A prosthetic right hand's hard palm needs a grippy surface where a handle lies. The pad goes on a flat land whose outline, in millimetres (x toward the fingers, y across the palm toward the thumb), runs through (0, -26), (0, -1), (7.4, 6), (7.4, 26), (14, 26), (14, -13), (6.5, -20) and (6.5, -26), with corners rounded by 2. Handles lie along y and tend to slip along x. With the palm up, one may press with 67 N. Skin grease and sweat get on it; 50 pads are needed a year.

Grip and skin grease together point to nitrile rubber. A flat piece with all its relief on one face suits compression moulding, in a plain mould parted at the pad's back.

The pad fills its land and is 1.2 mm thick, with a plain back, so that the whole 480 mm² can be glued. Four ribs, 2 mm wide and 0.8 mm high, stand on the face. They run along y, in line with the handle and square to the way it slips. Their lengths, 22, 22, 38 and 34 mm, follow the stepped outline and stop short of its edges.

Together the ribs offer about 229 mm², so a flat load of 67 N presses on them with 0.3 MPa. A round handle in line with them may rest on one alone: on a 22 mm rib, of 43 mm², that makes 1.6 MPa. In nitrile with a modulus of about 5 MPa, such a rib flattens by about a third, 0.25 mm, at most. The ribs don't fold over, being more than twice as wide as they are high.

The model, in CadQuery:

```python
"""Palm pad. A ribbed grip pad; its glued back lies on z = 0, and the ribs point to -Z, out of the palm"""

import cadquery as cq

PAD_T = 1.2
PAD_OUTLINE = [(0, -26), (0, -1), (7.4, 6), (7.4, 26), (14, 26), (14, -13), (6.5, -20), (6.5, -26)]

pad = cq.Workplane("XY").polyline(PAD_OUTLINE).close().extrude(-PAD_T).edges("|Z").fillet(2)

for x, y, length in ((2.4, -12.5, 22), (5.7, -8, 22), (9, 4, 38), (12.3, 6, 34)):
    rib = cq.Workplane("XY", origin=(x, y, -PAD_T)).slot2D(length, 2, 90).extrude(-0.8)
    pad = pad.union(rib)

result = pad
```
